Where a 4.5 mm cable leaves a moulded cable outlet, something must seal it against water jets and keep liquid resin in while the outlet is filled. The end wall is 1.7 thick; taking its inner face as zero, the hole is 6.10 across there and 6.16 at the outer face. The seal is fitted from inside. Behind it a brass ring, 5.3 across, is crimped on the cable and drawn up against it, and the set resin later carries any pull on the cable. The surroundings are warm and may be oily. Quantity: 10,000 a year.

It has to seal twice, on the cable and in the hole, so I make a rubber sleeve that is squeezed between them. NBR stands oil, and a simple mould that parts at the flange forms it.

The bore is 4.5, the cable's own size. The sleeve is 6.6 across and fills the wall's 1.7. Its wall is 1.05 thick when free, and the hole leaves it 0.80 to 0.83, so it is squeezed by 21 to 24 per cent over its whole length.

A flange 7.5 across and 1.5 thick stays inside. It overlaps the hole by 0.7 all round, so the bush cannot be pushed out while resin is poured, and the brass ring has a flat face to bear on. The ring is smaller than the hole, so the bush alone would not stop a hard pull. That is left to the resin.

The model, in OpenSCAD:

```openscad
// Brake bush.

$fn = 96;

CAP_WALL = 1.7;
BRAKE_CABLE_D = 4.5;
BUSH_WALL = 0.8;
BUSH_SQUEEZE = 0.25;
BUSH_FLANGE = 0.7;
BUSH_FLANGE_T = 1.5;

cable_d = BRAKE_CABLE_D;

r = cable_d / 2;
outer = cable_d / 2 + BUSH_WALL + BUSH_SQUEEZE;
flange = cable_d / 2 + BUSH_WALL + BUSH_FLANGE;

rotate_extrude()
    polygon([
        [r, -CAP_WALL],
        [outer, -CAP_WALL],
        [outer, 0],
        [flange, 0],
        [flange, BUSH_FLANGE_T],
        [r, BUSH_FLANGE_T]
    ]);
```
